Each jaw pivot of a grapple needs a housing in each body wall, 600 a year in all. It holds a pressed-in bush, 60 mm outside and 50 mm long, in which a 50 mm pin swings through 75 degrees and presses with up to 230 kN across its axis. The bush is greased through an M8 x 1 nipple, and its grease groove lies 10 mm from its inboard end.

Take the wall's inner face as datum. The wall is 12 mm thick, with a 15 mm doubler on its outside, and both are S355 with 74.2 mm holes. The doubler's hole is bevelled 5 mm at both mouths for the welds to this part, and the outer weld is ground flush under the shim. Outside the doubler a thrust shim of 84 mm runs between this part and the jaw, and must not rub on the doubler. Inboard, a link sweeps past 27.7 mm from the datum, and pin ends pass 43 mm from the axis. The body is welded before it is finished.

Welding will pull the two walls about, so this piece has to be weldable and finished late. I turn it from S355 hollow bar, and bore the 60 mm seat in line with its mate after the body is welded.

A 74 mm spigot goes through wall and doubler, 27 mm together, and stands 1 mm proud so that the shim runs on the boss alone. That leaves 7 mm of wall round the bush. Inboard the boss grows to 80 mm for 24 mm. The 3 mm step sets its depth against the wall, the link still passes with 3.7 mm to spare, and the pin ends with 3 mm.

The nipple's hole goes into this thicker part, where the wall is 10 mm. It lies 11 mm from the inner end, over the bush's groove, because the bush sits 1 mm in from each end of the 52 mm boss. Both mouths of the bore have a 0.8 mm lead-in for pressing.

CAD program (FreeCAD, mm):

```python
"""Pivot boss. z = 0 is its inboard end and z points outboard; the wall's inner face, the datum, lies at z = 24."""

import FreeCAD as App
import Part
from FreeCAD import Vector

LEAD = 0.8  # lead-in chamfer of bores and shaft ends
SIDE_T = 12
DOUBLER_T = 15
BOSS_D, BOSS_SPIGOT, BOSS_IN, BOSS_PROUD = 80, 74, 24, 1
BOSS_L = BOSS_IN + SIDE_T + DOUBLER_T + BOSS_PROUD
PIVOT_D = 50
BUSH_WALL = 5
PIVOT_BUSH_L, PIVOT_GREASE = 50, 10
NIPPLE = 8


def section(profile):
    """The half section of a round piece from corners (diameter, z)."""
    points = [Vector(d / 2, 0, z) for d, z in profile]
    return Part.Face(Part.makePolygon(points + points[:1]))


def rod(d, start, end):
    """A plain cylinder between two points: an oil way, a drilled hole or a boss."""
    way = Vector(*end) - Vector(*start)
    return Part.makeCylinder(d / 2, way.Length, Vector(*start), way)


def bored(d, length):
    """A bore from z = 0 up, with a lead-in at both mouths."""
    mouth = d + 2 * LEAD
    profile = section([(0, 0), (mouth, 0), (d, LEAD), (d, length - LEAD), (mouth, length), (0, length)])
    return profile.revolve(Vector(0, 0, 0), Vector(0, 0, 1), 360)


BOSS_BORE = PIVOT_D + 2 * BUSH_WALL
BOSS_GREASE = (BOSS_L - PIVOT_BUSH_L) / 2 + PIVOT_GREASE
BOSS_OUTSIDE = [(BOSS_SPIGOT - 1, BOSS_L), (BOSS_SPIGOT, BOSS_L - 0.5), (BOSS_SPIGOT, BOSS_IN), (BOSS_D, BOSS_IN), (BOSS_D, 1), (BOSS_D - 2, 0)]

part = section([(0, 0), (0, BOSS_L), *BOSS_OUTSIDE]).revolve(Vector(0, 0, 0), Vector(0, 0, 1), 360)
part = part.cut(bored(BOSS_BORE, BOSS_L))
part = part.cut(rod(NIPPLE, (0, 0, BOSS_GREASE), (BOSS_D, 0, BOSS_GREASE)))

result = part
Part.show(result)
```
